Design the tyre for a small four-wheeled robot that turns by driving its sides at different speeds, so its tyres scrub sideways.

- Axle height: 26 mm above the floor. Datum: the wheel's middle plane.
- Rim: a seat 34.6 mm across between two flanges of 37 mm, whose inner faces are 8.4 mm to each side of the datum. The flanges' outer edges are at 9.6 mm.
- Fixed parts of the frame stand 28 mm from the axle; the frame's side wall is 15 mm inward of the datum.
- Load: 2 N on average, 4 N at most. Drive torque up to 0.10 N m, where the tyre slips.
- Smooth tables, classroom floors and 5 mm cables. It must not need air.
- Pupils fit it by hand, without glue.
- 80,000 tyres a year.

The axle's height makes the tyre 52 mm across, which leaves 2 mm to the frame. I choose TPE: it grips smooth floors, stretches, and can be injection moulded like the rest.

A solid ring would be heavy and hard under 2 N. I make it hollow, with a 2 mm wall under the tread, so the rubber alone carries the load. How far it yields needs a test.

The beads have a 33.8 mm bore and sit stretched by 2.4% on the seat, shut in between the flanges. Going on over 37 mm stretches them by 9.5%, which hands can do. Getting the tyre off the mould's core stretches them by about 31%, and TPE allows it.

The tread has two rows of 22 blocks, staggered so that one row always touches while the other has a gap. A rib runs round the middle, 2 mm wide between the gaps, with a flat crest of 1.4 mm. The gaps are drafted outward, so that each mould half can pull straight off its side. No groove parts the rib from the blocks: even one 0.6 mm wide and 0.85 mm deep would trap the mould's steel behind them. Instead the tread slopes from the rib's crest to the blocks' height, 25.95 mm from the axis.

The model, in FreeCAD:

```python
"""Tyre."""

import math
import FreeCAD as App
import Part
from FreeCAD import Vector

DRAFT = 0.6
TYRE_D, TYRE_WIDE = 52, 20
RIM_D = 37
RIM_SEAT_D = 34.6
RIM_FLANGE = 1.2
TREAD_BLOCKS, TREAD_DEEP, TREAD_GAP, TREAD_RIB, TYRE_WALL, TYRE_SHOULDER, TYRE_GRIP = 22, 1.9, 2.9, 1.4, 2, 2.2, 0.8


def drafted(wide, high, x, z0, z1, angle=DRAFT):
    """The outline at z0, narrowing by the draft toward z1."""
    deep = abs(z1 - z0)
    inset = deep * math.tan(math.radians(angle))
    # A wedge narrows along its Y, which is then turned to point from z0 to z1
    wedge = Part.makeWedge(
        x - wide / 2, 0, -high / 2, -high / 2 + inset, x - wide / 2 + inset,
        x + wide / 2, deep, high / 2, high / 2 - inset, x + wide / 2 - inset)
    wedge.rotate(Vector(0, 0, 0), Vector(1, 0, 0), 90 if z1 > z0 else -90)
    wedge.translate(Vector(0, 0, z0))
    return wedge


def turned(*profile):
    """A round body about Z from (radius, z) corners."""
    points = [Vector(x, 0, z) for x, z in profile]
    face = Part.Face(Part.makePolygon(points + points[:1]))
    return face.revolve(Vector(0, 0, 0), Vector(0, 0, 1), 360)


def slab(wide, high, x, z0, z1):
    return Part.makeBox(wide, high, abs(z1 - z0), Vector(x - wide / 2, -high / 2, min(z0, z1)))


def make_tyre():
    """Hollow, with its beads between the rim's flanges; two staggered rows of blocks beside a middle rib."""
    r, half, seat = TYRE_D / 2, TYRE_WIDE / 2, (RIM_SEAT_D - TYRE_GRIP) / 2
    bead, floor = half - 0.4 - RIM_FLANGE, r - TREAD_DEEP - TYRE_WALL
    # From the rib's crest outward the tread only falls, so that each mould half pulls off its side
    wall = [(r, TREAD_RIB / 2), (r - 0.05, TREAD_RIB / 2 + 0.6), (r - 0.4, half - TYRE_SHOULDER), (r - 1.1, half - 0.7), (r - TYRE_SHOULDER, half), (RIM_D / 2 + 1, half), (RIM_D / 2 + 0.1, half - 0.6), (RIM_D / 2 + 0.1, bead),
            (seat, bead), (seat, bead - TYRE_WALL), (RIM_D / 2 + 1.5, half - TYRE_WALL - 0.4), (floor - 1, half - TYRE_WALL - 0.6), (floor, half - TYRE_WALL - 2)]
    tyre = turned(*wall, *[(x, -z) for x, z in reversed(wall)])
    gaps = []
    for side in (1, -1):
        groove = drafted(2 * TREAD_DEEP, TREAD_GAP, r, side * half, side * (TREAD_RIB / 2 + 0.3))
        notch = slab(2 * TREAD_DEEP + 2.4, TREAD_GAP - 0.4, r, side * half, side * (half - 0.8))
        for i in range(TREAD_BLOCKS):
            angle = 90 / TREAD_BLOCKS * side + 360 / TREAD_BLOCKS * i
            for tool in (groove, notch):
                gaps.append(tool.rotated(Vector(0, 0, 0), Vector(0, 0, 1), angle))
    return tyre.cut(gaps)


result = make_tyre()
Part.show(result)
```
